In a robot vacuum, a 385-size motor drives the brush roller through gears, and this case carries both. Positions are (y, z) in millimetres from the motor's axis, and depth is measured from the motor's face. The motor has a 10 mm centring boss and two M2.5 threads at 16 mm centres. Its body also lies in a saddle on the chassis, under a strap, 21.6 mm behind its face. A gear of 11.35 mm radius turns at (10, -9.8) and one of 10.6 mm at (23.7, -11.1), each on a 2 x 12 mm steel pin whose far end a lid supports. The output gear, 6.8 mm in radius, turns at (36.3, -21.3) on a shaft in a bronze bush 10 mm across and 6 mm long. The gears end below a lid at depth 11.3. Two chassis bosses, 8 mm apart, take screws at y 52.8 and 60.8, depth 6.4, with their tops at z -18.3. At worst the output takes 0.17 N m, which puts up to 60 N on the second pin. Dust must stay out; 100,000 are needed yearly.

Gear centres have to stay true to each other and to the motor, so one ABS moulding holds them all. It is a cup whose outline follows the gears in lobes, about 0.65 mm clear of the teeth, with walls of about 1.5 mm.

The motor screws to a 1.8 mm plate. That is too thin to hold pins, so each stands in a boss with a blind hole 3.45 mm deep and 1.98 mm wide. The lid takes more than half of the 60 N, which leaves less than 30 / (2 x 3.45) = 4.3 MPa on the plastic.

The bush is longer than the plate is thick, so its seat continues 4.2 mm behind it in a round boss. The seat grips on a middle land and opens to both ends for draft.

A foot, braced by a web, reaches out to the chassis bosses. Its two screw holes run across the mould's opening direction, so a slide forms them.

CAD program (build123d, mm):

```python
"""Roller gear case. It is drawn with the brief's y and z as x and y, and the depth as z; the last line mirrors it, so the result's y is the brief's z reversed."""

from math import acos, atan2, cos, degrees, dist, radians, sin, tan
from build123d import *

COVER_WALL = 1.8
THIN_WALL = 1.5
DRAFT, DEEP_DRAFT, LEAST_DRAFT = 1, 0.6, 0.55
LEAD_IN = 0.4
BIG_PILOT = 2.3
BIG_CLEAR = 3.3
SMALL_PILOT = 1.8
SMALL_BOSS = 5
PINION, FIRST_WHEEL, FIRST_PINION = (12, 0.5, 0.3), (44, 0.5, -0.3), (12, 0.6, 0.3)
IDLER, ROLLER_WHEEL = (34, 0.6, -0.3), (20, 0.6, 0.3)
GEAR_ROOM = 0.65
GEAR_PIN = (2, 12)
PIN_BOSS_R, Z_PIN_BOSS, PIN_PRESS, LONG_PIN = 2.1, 4, 0.02, 14  # the pins stand in bosses; LONG_PIN is for a deep seat, which this case does without
PLATE = 1.8
CASE_DEPTH = 11.3
PIN_FOOT = 0.55
ROLLER_FACE = (2.3, 10, 16, (2.5, 5, 5, 2.1))
ROLLER_AT = (22, 18)
Z_LOW_EAR = 21
ROLLER_MOTOR_AT, ROLLER_MOTOR, CASE_X, CLUSTER_ANGLE = (-14.3, 39.3), (27.7, 38), -79.6, -44.5
CASE_EARS, CASE_SCREWS = ((-9.4, 9.4), (39.6, -11)), ((-86, 38.5), (-86, 46.5))
DRIVE_BUSH = (10, 6)


def polar(r, angle, about=(0, 0)):
    return about[0] + r * cos(radians(angle)), about[1] + r * sin(radians(angle))


def bearing_of(a, b):
    return degrees(atan2(b[1] - a[1], b[0] - a[0]))


def centres(a, b):
    return (a[0] + b[0]) * a[1] / 2


def tip_r(gear):
    return gear[1] * (gear[0] / 2 + 1 + gear[2])


CLUSTER_AT = polar(centres(PINION, FIRST_WHEEL), CLUSTER_ANGLE)
DRIVE_AT = ROLLER_AT[0] - ROLLER_MOTOR_AT[0], ROLLER_AT[1] - ROLLER_MOTOR_AT[1]
TO_IDLER, FROM_IDLER, TO_DRIVE = centres(FIRST_PINION, IDLER), centres(IDLER, ROLLER_WHEEL), dist(CLUSTER_AT, DRIVE_AT)
IDLER_AT = polar(TO_IDLER, bearing_of(CLUSTER_AT, DRIVE_AT) + degrees(acos((TO_IDLER**2 + TO_DRIVE**2 - FROM_IDLER**2) / (2 * TO_IDLER * TO_DRIVE))), CLUSTER_AT)
CASE_LOBES = [((0, 0), 11.2)] + [(at, tip_r(gear) + GEAR_ROOM) for at, gear in ((CLUSTER_AT, FIRST_WHEEL), (IDLER_AT, IDLER), (DRIVE_AT, ROLLER_WHEEL))]
DEEP_PIN_FOOT = PIN_FOOT + GEAR_PIN[1] - LONG_PIN
FAR = 200


def outline(*corners):
    """A polygon; a third number rounds that corner."""
    with BuildSketch() as sketch:
        Polygon(*[c[:2] for c in corners], align=None)
        for corner in corners:
            if len(corner) > 2 and corner[2] > 0:
                fillet(sketch.vertices().sort_by_distance((*corner[:2], 0))[0], corner[2])
    return sketch.sketch


def oblong(x0, x1, y0, y1, r=0, grow=0):
    x0, x1, y0, y1, r = x0 - grow, x1 + grow, y0 - grow, y1 + grow, max(r + grow, 0) if r else 0
    return outline((x0, y0, r), (x1, y0, r), (x1, y1, r), (x0, y1, r))


def discs(points, d):
    with BuildSketch() as sketch:
        with Locations(*points):
            Circle(d / 2)
    return sketch.sketch


def disc(r, at=(0, 0)):
    return discs([at], 2 * r)


def united(*sketches):
    with BuildSketch() as whole:
        for sketch in sketches:
            add(sketch)
    return whole.sketch


def tapered(sketch, z0, z1, draft=DRAFT, plane=Plane.XY, r=0):
    """The sketch at z0, narrowing by its draft toward z1, where r rounds its edge."""
    way, solids = (1 if z1 > z0 else -1), []
    for face in sketch.faces():
        solid = Solid.extrude(Pos(0, 0, z0) * face, (0, 0, z1 - z0))
        if draft:
            sides = [f for f in solid.faces() if abs(f.normal_at().Z) < 0.5]
            solid = solid.draft(sides, Plane((0, 0, z0), z_dir=(0, 0, way)), draft)
        if r:
            solid = solid.fillet(r, solid.faces().sort_by(Axis((0, 0, 0), (0, 0, way)))[-1].edges())
        solids.append(plane.location * solid)
    return solids


def boss(sketch, z0, z1, draft=DRAFT, plane=Plane.XY, r=0):
    add(tapered(sketch, z0, z1, draft, plane, r))


def pocket(sketch, z0, z1, draft=DRAFT, plane=Plane.XY, r=0):
    add(tapered(sketch, z0, z1, draft, plane, r), mode=Mode.SUBTRACT)


def pad(sketch, z0, z1, plane=Plane.XY, mode=Mode.ADD):
    extrude(plane.offset(z0) * sketch, amount=z1 - z0, dir=plane.z_dir, mode=mode)


def cut(sketch, z0, z1, plane=Plane.XY):
    pad(sketch, z0, z1, plane, Mode.SUBTRACT)


def turn(sketch, at=(0, 0), mode=Mode.ADD):
    """Revolves a sketch in (radius, z) about an upright axis."""
    revolve(Pos(*at) * (Plane.XZ * sketch), Axis((*at, 0), (0, 0, 1)), mode=mode)


def pilots(points, z0, z1, small=True):
    """Cored holes for thread-forming screws that enter at z0."""
    pocket(discs(points, SMALL_PILOT if small else BIG_PILOT), z0, z1, LEAST_DRAFT if abs(z1 - z0) > 6 else 0)


def lead_in(r, z, way, at=(0, 0), size=LEAD_IN):
    """A chamfer at the mouth of a bore that runs from z along way."""
    turn(outline((0, z), (r + size, z), (r - 0.1, z + way * (size + 0.1)), (0, z + way * (size + 0.1))), at, Mode.SUBTRACT)


def press_seat(d, z0, z1, at=(0, 0), land=5.6):
    """A bore that grips on a land in its middle, and opens to both ends."""
    r, middle, flare = d / 2, (z0 + z1) / 2, (z1 - z0 - land) / 2 * tan(radians(2 * DRAFT))
    turn(outline((0, z0), (r + flare, z0), (r, middle - land / 2), (r, middle + land / 2), (r + flare, z1), (0, z1)), at, Mode.SUBTRACT)


ALONG = Plane.XZ  # sketches in (x, z), depth along -y


def other_hand(part, about):
    with BuildPart() as mirrored:
        mirror(part, about=about)
    return mirrored.part


def lobes(circles, grow=0):
    return [disc(r + grow, at) for at, r in circles]


def motor_screws(face, first_gear):
    return [polar(face[2] / 2, bearing_of((0, 0), first_gear) + side * 90) for side in (1, -1)]


def pin_seat(at, deep=False):
    """A boss with a blind hole: on the plate under the gear, or, for a deep pin, behind the plate."""
    foot, mouth = (DEEP_PIN_FOOT, PLATE) if deep else (PIN_FOOT, Z_PIN_BOSS)
    boss(disc(PIN_BOSS_R + 0.4 * deep, at), *((0, foot - 1) if deep else (PLATE, mouth)))
    cut(disc((GEAR_PIN[0] - PIN_PRESS) / 2, at), foot, mouth)
    lead_in(GEAR_PIN[0] / 2, mouth, -1, at, 0.3)


def gear_case(circles, screws, motor_r, face, bush, deep):
    """A lobed cup on a motor plate, with seats for two gear pins and for the output's bush."""
    output, (bush_d, bush_length), (thread, _, head, _) = circles[-1][0], bush, face[3]
    pad(united(disc(motor_r), *lobes(circles, THIN_WALL + 0.1), discs(screws, SMALL_BOSS + 0.2)), 0, PLATE)
    for sketch in (*lobes(circles, THIN_WALL + 0.1), discs(screws, SMALL_BOSS + 0.2)):
        boss(sketch, PLATE, CASE_DEPTH)
    for sketch in lobes(circles, 0.1):
        pocket(sketch, CASE_DEPTH, PLATE, r=PLATE / 2)
    boss(disc(bush_d / 2 + 1.4, output), 0, PLATE - bush_length)
    press_seat(bush_d - 0.09, PLATE - bush_length, PLATE, output, 4.6)
    lead_in(bush_d / 2, PLATE, -1, output)
    pin_seat(circles[1][0])
    pin_seat(circles[2][0], deep)
    pocket(discs(motor_screws(face, circles[1][0]), head + 0.5), CASE_DEPTH, PLATE, DEEP_DRAFT)
    cut(disc(max(face[1] / 2 + 0.05, tip_r(PINION) + 0.2)) + discs(motor_screws(face, circles[1][0]), thread + 0.2), 0, CASE_DEPTH)
    pilots(screws, CASE_DEPTH, PLATE)


v, (u0, u1) = Z_LOW_EAR - ROLLER_MOTOR_AT[1], [y - ROLLER_MOTOR_AT[0] for _, y in CASE_SCREWS]
with BuildPart() as case:
    boss(oblong(DRIVE_AT[0] + 7, u1 + 4, v - 0.06, v + COVER_WALL + 0.06), 0, CASE_DEPTH, LEAST_DRAFT)
    cut(discs([(u, CASE_X - CASE_SCREWS[0][0]) for u in (u0, u1)], BIG_CLEAR), 0, FAR / 2, ALONG)
    pad(outline((DRIVE_AT[0], v + 1), (u1 + 4, v + 1), (u1 + 4, v + 3), (DRIVE_AT[0], v + 11)), 0, PLATE)  # a web along the foot
    gear_case(CASE_LOBES, CASE_EARS, ROLLER_MOTOR[0] / 2, ROLLER_FACE, DRIVE_BUSH, deep=False)

result = other_hand(case.part, Plane.XZ)
```
